Inside a robot's wheel motor, this part joins the wound stator to the fixed axle. Axial positions in mm run outward from the stator's inner end.

- Stator: bore 56, from 0 to 25, with a keyway 5.2 wide and 3 deep. It slides on from the outer end. Its windings begin at radius 35.
- Axle: ground to 20.04, with a 22 collar whose face lies at -4.5. The seat ends at 29.
- A 5 mm spring pin, rated 17.5 kN in double shear, crosses the axle at 15.5. It stands 2.5 out of the bore's line into the keyway and sets the stator's angle.
- Sensor board: lies against the plane at -4.5, with M3 screws at radius 24, 60° either side of the pin.
- Torque: 12 N m peak, both ways.
- The motor runs up to 60 °C warmer than at assembly.
- Yearly need: 100.

Everything here is concentric, so I turn it from aluminium bar and drill the holes in a jig.

The 20 mm bore is 0.04 mm tight on the axle. The part is shrunk on against the collar and pinned. The pin alone would carry the torque: 12 N m over a 20 mm diameter is 600 N at each of its two shear planes, against 8.8 kN.

Outside, aluminium outgrows the steel stator by about 0.04 mm when warm. More than a light press would strain the stator at its keyway, so the seat is only 0.04 mm oversize, at 56.04 mm. It covers the inner 14.5 mm. The rest is a free pilot of 55.9 mm, on which the stator slides and finds the pin before the press begins.

A flange 62 mm across and 4.5 mm thick stops the stator and stays inside the windings. Its face takes the board, with two M3 threads 6 mm deep. Six 10 mm holes run through lengthwise, between the pin and the threads.

The model, in CadQuery:

```python
"""Stator carrier. z runs outward along the axle, and the stator's inner end lies at z = -7.5."""

import math
import cadquery as cq

PITCH = {3: 0.5, 4: 0.7, 5: 0.8, 6: 1}


def polar(r, angle, about=(0, 0)):
    return about[0] + r * math.cos(math.radians(angle)), about[1] + r * math.sin(math.radians(angle))


BREAK = 0.5  # lead-in chamfers
STACK_Z0 = -7.5
STACK_Z1 = 17.5
CARRIER_R, CARRIER_Z0, CARRIER_FLANGE, CARRIER_BORE = 28, -12, 31, 20
CARRIER_HOLES, CARRIER_HOLE_D = [polar(19.5, 30 + 60 * k) for k in range(6)], 10
PIN_D = 5
PIN_Z = 8
PILOT_PLAY = 0.1
STACK_PRESS = 0.04  # light, as the warm carrier grows into the keyed stack
HALL_SCREWS, HALL_THREAD, HALL_DRILL = [polar(24, a) for a in (-60, 60)], 6, 8.5


def blind_hole(d, depth, full_d=0, full_depth=0, point=118):
    """A drilled hole along -z with its point, and a thread or a reamed length at its mouth."""
    tip = depth + d / 2 / math.tan(math.radians(point / 2))
    mouth = [(full_d / 2, 0), (full_d / 2, -full_depth), (d / 2, -full_depth)] if full_d else [(d / 2, 0)]
    return turned([(0, 0), *mouth, (d / 2, -depth), (0, -tip)])


def tapped_hole(m, thread, depth):
    return blind_hole(m - PITCH[m], depth, m, thread)


def turned(outline):
    """A body of revolution about z from its outline (r, z)."""
    return cq.Workplane("XZ").polyline(outline).close().revolve(360, (0, 0, 0), (0, 1, 0))


CARRIER_SEAT_R, CARRIER_PILOT_R = CARRIER_R + STACK_PRESS / 2, CARRIER_R - PILOT_PLAY / 2
CARRIER_OUTSIDE = [(CARRIER_PILOT_R - BREAK, STACK_Z1), (CARRIER_PILOT_R, STACK_Z1 - BREAK), (CARRIER_PILOT_R, PIN_Z - BREAK), (CARRIER_SEAT_R, PIN_Z - 2 * BREAK),
                   (CARRIER_SEAT_R, STACK_Z0), (CARRIER_FLANGE, STACK_Z0), (CARRIER_FLANGE, CARRIER_Z0)]

body = turned([*CARRIER_OUTSIDE, (CARRIER_BORE / 2 + BREAK, CARRIER_Z0), (CARRIER_BORE / 2, CARRIER_Z0 + BREAK), (CARRIER_BORE / 2, STACK_Z1)])
hole = tapped_hole(3, HALL_THREAD, HALL_DRILL).rotate((0, 0, 0), (1, 0, 0), 180)

carrier_holes = (
    cq.Workplane("XY", origin=(0, 0, CARRIER_Z0))
    .pushPoints(CARRIER_HOLES)
    .circle(CARRIER_HOLE_D / 2)
    .extrude(STACK_Z1 - CARRIER_Z0)
)
pin_hole = cq.Workplane("YZ", origin=(0, 0, PIN_Z)).circle(PIN_D / 2).extrude(CARRIER_FLANGE, both=True)

carrier = body.cut(carrier_holes).cut(pin_hole)
for x, y in HALL_SCREWS:
    carrier = carrier.cut(hole.translate((x, y, CARRIER_Z0)))

result = carrier
```
